A camera in the middle of a robot looks up through a large slewing ring at a label above. This cover closes the ring's opening, so that nothing dropped from above reaches the drive below.

Datum: the ring's axis and the top of its fixed race.
- Fixed race: flat from 183 to 218 mm radius, with four M4 threads at 202 mm radius, a quarter turn apart. Twelve sunk bolts lie between them.
- The turning race starts at 218.1 mm radius and stands higher; it must not be touched.
- A turning plate passes 21 mm above.
- Bought glass disc, 136 mm across and 2 mm thick, for the camera; it needs a clear view at least 100 mm wide.

300 a year.

This is a lid that carries only its own weight, the glass and the odd dropped screw, so 1.52 mm DC01 sheet is enough. It is cut flat by laser and powder coated, with no folds.

The disc is 428 mm across. It rests on the fixed race all the way round, covers the sunk bolts and stays 4 mm inside the turning race. Four 4.5 mm holes match the M4 threads.

The middle has a 120 mm hole. The 136 mm glass is bonded over it on an 8 mm ledge, and the camera sees through the full 120 mm. Sheet and glass together rise 3.5 mm, well under the plate that turns above.

CAD program (build123d, mm):

```python
"""Centre cover."""

from math import cos, radians, sin
from build123d import *

CLEAR = {3: 3.4, 4: 4.5, 5: 5.5, 6: 6.6, 8: 9, 10: 11, 12: 13.5}
RING_SCREW_R = 202
COVER_R = 214
COVER_HOLE = 120
GUARD_T = 1.52


def polar(r, angle, centre=(0, 0)):
    return (centre[0] + r * cos(radians(angle)), centre[1] + r * sin(radians(angle)))


def circle_of(r, count, start=0):
    return [polar(r, start + 360 * k / count) for k in range(count)]


def holes(spots, d):
    """Circles to take out of a sketch."""
    return [Pos(*spot) * Face(Wire.make_circle(d / 2)) for spot in spots]


COVER_SCREWS = circle_of(RING_SCREW_R, 4)

with BuildPart() as cover:
    with BuildSketch():
        Circle(COVER_R)
        add(holes([(0, 0)], COVER_HOLE) + holes(COVER_SCREWS, CLEAR[4]), mode=Mode.SUBTRACT)
    extrude(amount=GUARD_T)

result = cover.part
```
